This plate joins a robot's right shin to its knee, on the side toward the other leg. Datum: the knee axis, and the shin's flat flank that the plate lies on.

- Knee pin: 20 mm, ends 13 mm out from the flank. It runs in a drawn cup needle bearing, 20 × 26 × 12, centred 6 mm out. Peak 2 kN.
- Thrust washer, 32 mm across, rubs on the plate's inner face round the pin.
- Shin: three 6.6 mm through holes, at 14 ahead and 41 below the axis, 16 ahead and 66 below, 4 behind and 66 below. Each has a 9 mm recess, 4.1 deep. M6 threads wait in a plate 26 mm beyond the flank.
- Thigh: an 8 mm steel pin, 21 above the axis with the leg straight, stands 5 mm past the flank. It must stop the knee at -2° and 141°; this plate takes 3 kN of that.

Keep within 16 mm of the flank. 30 a year.

Everything here is a flat plate with features on two faces, so I mill it from 7075-T6 and anodise it. Thickness follows the bearing: 12 mm of seat plus a 1 mm lip makes 13. The seat is bored to 25.97 mm, since a drawn cup takes its shape from its housing and needs a tight one in light metal. The lip has a 20.5 mm hole, which lets the pin end flush.

The thigh's pin runs in a curved groove, 8.4 mm wide and 5.5 deep, and its ends are the stops. At 3 kN the pin presses on them with 3,000 / (8 × 5) = 75 MPa. The groove starts 16.8 mm from the axis, just clear of the washer, whose outer 2.6 mm runs on the plate; the rest of it lies over the bearing's mouth. A 30 mm radius round the knee leaves 4.8 mm outside the groove.

Three M6 cap screws sit in counterbores 6.5 mm deep. Ring dowels round them, in 9 mm recesses, carry the torque into the shin, so the screws only clamp.

CAD program (CadQuery, mm):

```python
"""Right inner knee cheek, drawn as the left one and mirrored.

The knee axis is x, and x = 0 is the shin's middle: the flank lies at x = 13, and the plate runs from there to 26. -y is ahead and z is up.
"""

import math
import cadquery as cq

LEAD_IN = 0.4
END_PLAY = 0.2  # round the stop pin in its groove

KNEE_BEARING = ("HK2012", 20, 26, 12)  # one in each cheek
KNEE_CUP_SEAT = KNEE_BEARING[2] - 0.03  # 26 R6, which a drawn cup needs in light metal
KNEE_STOPS, KNEE_STOP_R, KNEE_STOP_PIN = (-2, 141), 21, (8, 36)
SHIN_HALF, CHEEK_OUT, CHEEK_R = 13, 26, 30
CHEEK_SCREWS = [(-14, -41), (-16, -66), (4, -66)]
SCREW_CLEARANCE, SCREW_COUNTERBORE = 6.6, (11, 6.5)  # counterbore: across, deep
RING_DOWEL = (9, 8)  # round each cheek screw: outside, length


def contour(workplane, *rounds):
    """The closed line drawn anticlockwise round circles (u, v, radius)."""
    runs = []
    for (ua, va, ra), (ub, vb, rb) in zip(rounds, rounds[1:] + rounds[:1]):
        du, dv = ub - ua, vb - va
        heading = math.atan2(dv, du) + math.asin((ra - rb) / math.hypot(du, dv))
        out = (math.sin(heading), -math.cos(heading))
        runs.append(((ua + out[0] * ra, va + out[1] * ra), (ub + out[0] * rb, vb + out[1] * rb)))
    line = workplane.moveTo(*runs[0][0])
    for (_, end), (following, _) in zip(runs, runs[1:] + runs[:1]):
        line = line.lineTo(*end).tangentArcPoint(following, relative=False)
    return line.close()


def polar(r, angle):
    return r * math.cos(math.radians(angle)), r * math.sin(math.radians(angle))


def make_left_inner_knee_cheek():
    flank = cq.Workplane("YZ", origin=(-SHIN_HALF, 0, 0))
    outside = cq.Workplane("YZ", origin=(-CHEEK_OUT, 0, 0))
    thick = CHEEK_OUT - SHIN_HALF
    cheek = contour(flank, (0, 0, CHEEK_R), *((y, z, 9) for y, z in CHEEK_SCREWS[1:])).extrude(-thick)

    # the seat of its needle bearing
    _, bore, _, width = KNEE_BEARING
    seat_r, bore_r = KNEE_CUP_SEAT / 2, (bore + 0.5) / 2
    seat = (
        cq.Workplane("XY")
        .polyline([
            (-SHIN_HALF, 0),
            (-SHIN_HALF, seat_r + LEAD_IN),
            (-SHIN_HALF - LEAD_IN, seat_r),
            (-SHIN_HALF - width, seat_r),
            (-SHIN_HALF - width, bore_r),
            (-CHEEK_OUT, bore_r),
            (-CHEEK_OUT, 0),
        ])
        .close()
        .revolve(360, (0, 0), (1, 0))
    )
    cheek = cheek.cut(seat)

    # the groove whose ends meet the stop pin
    (straight, folded), (pin, length) = KNEE_STOPS, KNEE_STOP_PIN
    play = math.degrees(END_PLAY / KNEE_STOP_R)
    start, end = 90 - folded + play, 90 - straight - play
    middle = (start + end) / 2
    inner, outer = KNEE_STOP_R - pin / 2 - END_PLAY, KNEE_STOP_R + pin / 2 + END_PLAY
    groove = (
        cq.Workplane("YZ", origin=(-SHIN_HALF, 0, 0))
        .moveTo(*polar(outer, start))
        .threePointArc(polar(outer, middle), polar(outer, end))
        .tangentArcPoint(polar(inner, end), relative=False)
        .threePointArc(polar(inner, middle), polar(inner, start))
        .tangentArcPoint(polar(outer, start), relative=False)
        .close()
        .extrude(-(length / 2 + 0.5 - SHIN_HALF))
    )
    cheek = cheek.cut(groove)

    # screw holes, their counterbores and the ring dowels' seats
    across, deep = SCREW_COUNTERBORE
    return (
        cheek
        .cut(outside.pushPoints(CHEEK_SCREWS).circle(SCREW_CLEARANCE / 2).extrude(thick))
        .cut(outside.pushPoints(CHEEK_SCREWS).circle(across / 2).extrude(deep))
        .cut(
            cq.Workplane("YZ", origin=(-SHIN_HALF, 0, 0))
            .pushPoints(CHEEK_SCREWS)
            .circle(RING_DOWEL[0] / 2)
            .extrude(-(RING_DOWEL[1] / 2 + 0.1))
        )
    )


result = make_left_inner_knee_cheek().mirror("YZ")
```
